Design the hook that keeps a gravity-tipping hopper shut.

Origin: the axis of the 24 mm lever pin, to which the hook is welded.
- The chute carries a 36 mm roller, its centre 100 mm above the pin. When released it rises; on its return it comes down from above and in front, and must latch by itself.
- The base's top surface is 36 mm below, and its rear face 35 mm behind.
- A return spring bears on the hook's rear edge, 72 mm behind and about 66 mm up.
- A lock plate pivots on an M10 bolt, 42 mm behind and 100 mm up. Its 5 mm stop pin sits 62.4 mm behind and 87.9 mm up.
- Width available: 46 mm between two plates beside the roller.

The roller pulls up with 2.3 kN. The load must never work the hook open. A 30-degree rearward turn frees the roller, and the hook itself must limit the lever both ways. 600 a year, outdoors.

The catch decides whether load opens or closes the hook. I cut it as an arc about a point 4 mm behind the pin, so 2.3 kN gives 2,300 N x 0.004 m = 9 Nm toward shut. The nose reaches 14 mm past the roller's centre, with 4 mm of play above the roller.

Over the nose, a 62-degree ramp lets the returning roller push the hook back until it snaps over.

The lower end holds both stops. A toe hangs 1.5 mm above the base's top, so with the roller gone the hook falls only about 3 degrees forward and keeps its ramp in the roller's path. A tail lands flat on the rear face at 30 degrees.

One laser-cut plate of 10 mm mild steel does all this. The limb behind the roller is 54 mm wide and sees under 30 MPa. It is welded to the pin and powder-coated; the stop pin's hole is drilled to size.

The part in OpenSCAD (millimetres):

```openscad
// Hook. Its catch is an arc about a point behind the pin, so the load draws it shut.
// Its toe meets the base while the chute is tipped, and its tail when it is pulled.

$fn = 96;

WELD_PLAY = 0.4;
PIN_D = 24;
PIVOT_BACK = 35;
PIVOT_RISE = 36;
RELEASE = 30;
BAR_RISE = 100;
ROLLER_D = 36;
CATCH_PLAY = 4;
UNDERCUT = 4;
TOE_GAP = 1.5;
SEAT = ROLLER_D / 2 + 0.1;
HOOK_T = 10;
HOOK_BACK = 72;
HOOK_NOSE = 14;
HOOK_RAMP = 62;
HOOK_TAIL = 72;
TOGGLE_Y = 42;
TOGGLE_R = 13;
TOGGLE_HOLE = 10.5;
UNLOCK = 80;
STOP_D = 5;
CROWN_R = 16;
CORNER_R = 4;
ARC_STEPS = 24;

function turned(x, y, angle) =
    [x * cos(angle) - y * sin(angle), x * sin(angle) + y * cos(angle)];

function unit(v) = v / norm(v);

function arc(centre, r, from, to) = [
    for (i = [0 : ARC_STEPS])
        let (a = from + (to - from) * i / ARC_STEPS)
        centre + r * [cos(a), sin(a)]
];

// Corner p between its neighbours a and b, rounded to radius r
function corner(a, p, b, r) =
    r == 0 ? [p] :
    let (
        u = unit(a - p),
        v = unit(b - p),
        half = acos(u * v) / 2,
        centre = p + unit(u + v) * r / sin(half),
        start = p + u * r / tan(half) - centre,
        from = atan2(start.y, start.x),
        sweep = sign(cross(-u, v)) * (180 - 2 * half)
    )
    arc(centre, r, from, from + sweep);

function xy(p) = [p.x, p.y];

STOP_AT = [TOGGLE_Y, BAR_RISE] + turned(TOGGLE_R + STOP_D / 2, 18, -UNLOCK);

catch = BAR_RISE + ROLLER_D / 2 + CATCH_PLAY;
toe = TOE_GAP - PIVOT_RISE;
nose = [-HOOK_NOSE, sqrt(pow(catch, 2) - pow(-HOOK_NOSE - UNDERCUT, 2))];
throat = [SEAT, sqrt(pow(catch, 2) - pow(SEAT - UNDERCUT, 2))];
crown = [nose.x, nose.y + 6] + turned(70, 0, HOOK_RAMP);
tail = [for (drop = [PIVOT_RISE - 4, HOOK_TAIL]) turned(PIVOT_BACK, -drop, RELEASE)];

// x, y and corner radius, from the throat round to the nose
outline = [
    [throat.x, throat.y, 0],
    [SEAT, BAR_RISE - 20, CORNER_R],
    [-24, 16, CORNER_R],
    [-33, -20, CORNER_R],
    [-33, toe, CORNER_R],
    [-20, toe, CORNER_R],
    [-8, -26, CORNER_R],
    [12, -24, CORNER_R],
    [tail[0].x, tail[0].y, CORNER_R],
    [tail[1].x, tail[1].y, CORNER_R],
    [HOOK_BACK, tail[1].y + 10, CORNER_R],
    [HOOK_BACK, BAR_RISE + 20, 0],
    [crown.x + 25, crown.y, CROWN_R],
    [crown.x, crown.y, CROWN_R],
    [nose.x, nose.y + 6, 0],
    [nose.x, nose.y, 0],
];

// The throat's fillet touches the catch arc from inside
throat_x = SEAT - CORNER_R;
throat_centre = [
    throat_x,
    sqrt(pow(catch - CORNER_R, 2) - pow(throat_x - UNDERCUT, 2))
];
throat_angle = atan2(throat_centre.y, throat_centre.x - UNDERCUT);
catch_arc = arc([UNDERCUT, 0], catch, atan2(nose.y, nose.x - UNDERCUT), throat_angle);

module hook() {
    polygon(concat(
        [for (i = [0 : ARC_STEPS - 1]) catch_arc[i]],
        arc(throat_centre, CORNER_R, throat_angle, 0),
        [
            for (i = [1 : len(outline) - 2])
                each corner(xy(outline[i - 1]), xy(outline[i]), xy(outline[i + 1]), outline[i][2])
        ]
    ));
}

linear_extrude(HOOK_T, center = true)
    difference() {
        hook();
        circle(d = PIN_D + WELD_PLAY);
        translate([TOGGLE_Y, BAR_RISE]) circle(d = TOGGLE_HOLE);
        translate(STOP_AT) circle(d = STOP_D);
    }
```
